This part closes the underside of a vacuum bottle, and the bottle stands on it. Take z from the table, on the axis.

The outer wall above is a tube 74 mm outside and 73 inside, ending square at z 10; the joint must be airtight and end up flush. The inner vessel's floor hangs over you, lowest at z 8 in the centre, and must stay 2 mm clear. A getter cup, 8 mm across and 2 high, is spot welded to your upper face, 12 mm off the axis. The gap is pumped out through this part, then closed by a braze preform 6 mm across and 1 thick. A 32 mm cover disc, 0.4 thick, hides the plug and must not touch the table.

Expect 1 bar from below, and drops of 1 m with 0.9 kg of bottle above. We build 100,000 bottles a year, one of these in each.

I draw this from 0.5 mm 304 sheet, restrike the recess and pierce the hole afterwards. The rim steps in to 73 mm and enters the tube by about 2.4 mm, which centres the bottom for welding. The weld fills the groove at the step and is dressed flush.

The bottle stands on a ring about 55 mm across, with an 8 mm radius outside it. Inside the ring the metal slopes up to a flat recess at z 3, 34 mm across. The cover disc fits there with its lower face 2.6 mm above the table, and the getter has a flat to be welded to. The getter's top then lies at z 5.5, at least 2.5 mm below the vessel.

A dimple in the centre rises to z 5 and locates the preform over a 2 mm evacuation hole. Its upper face is also 2.5 mm below the vessel's floor.

CAD program (FreeCAD, mm):

```python
"""Outer bottom."""

import math

import FreeCAD as App
import Part
from FreeCAD import Vector

BODY_R = 37
FOOT_FILLET = 8
SHELL_T = 0.5
SEAM_Z = 10
LAP = 2.5
RECESS_R, RECESS_Z, DIMPLE_R, DIMPLE_Z, EVAC_D = 17, 3, 4, 5, 2  # underside
OUTER_BOTTOM = [(0, DIMPLE_Z), (DIMPLE_R, DIMPLE_Z, 1.5), (DIMPLE_R + 3, RECESS_Z, 2), (RECESS_R, RECESS_Z, 2),
                (RECESS_R + 9, 0, 2.5), (BODY_R, 0, FOOT_FILLET), (BODY_R, SEAM_Z + LAP)]
PILOT = [(BODY_R, SEAM_Z - 0.7, 1), (BODY_R - SHELL_T, SEAM_Z - 0.1, 0.5), (BODY_R - SHELL_T, SEAM_Z + LAP - 0.15)]


def drawn(thickness, *corners):
    """A sheet shell about Z from the corners of its outer face, listed from the foot up."""
    points = [Vector(c[0], 0, c[1]) for c in corners]
    # normals of the straight runs, pointing into the sheet
    normals = [Vector(a.z - b.z, 0, b.x - a.x).normalize() for a, b in zip(points, points[1:])]

    # start, middle and end of each bend, on both faces of the sheet
    outer, inner = [], []
    for point, corner, n1, n2 in zip(points[1:-1], corners[1:-1], normals, normals[1:]):
        radius = math.copysign(corner[2], n2.cross(n1).y)  # negative where the bend turns outwards
        centre = point + (n1 + n2) * (radius / (1 + n1.dot(n2)))
        directions = (n1, (n1 + n2).normalize(), n2)
        outer.append([centre - d * radius for d in directions])
        inner.append([centre - d * (radius - thickness) for d in directions])

    first, last = points[0], points[-1]
    inner_first = first + normals[0] * thickness
    inner_last = last + normals[-1] * thickness

    edges = []
    position = first
    for start, middle, end in outer:
        edges += [Part.makeLine(position, start), Part.Arc(start, middle, end).toShape()]
        position = end
    edges += [Part.makeLine(position, last), Part.makeLine(last, inner_last)]
    position = inner_last
    for start, middle, end in reversed(inner):
        edges += [Part.makeLine(position, end), Part.Arc(end, middle, start).toShape()]
        position = start
    edges += [Part.makeLine(position, inner_first), Part.makeLine(inner_first, first)]
    return Part.Face(Part.Wire(edges)).revolve(Vector(0, 0, 0), Vector(0, 0, 1), 360)


stepped = True

# the weld fills the groove at the step and is dressed flush; its bead is left off
bottom = drawn(SHELL_T, *(OUTER_BOTTOM[:-1] + PILOT if stepped else OUTER_BOTTOM))
bottom = bottom.cut(Part.makeCylinder(EVAC_D / 2, SEAM_Z))  # evacuation hole

result = bottom
Part.show(result)
```
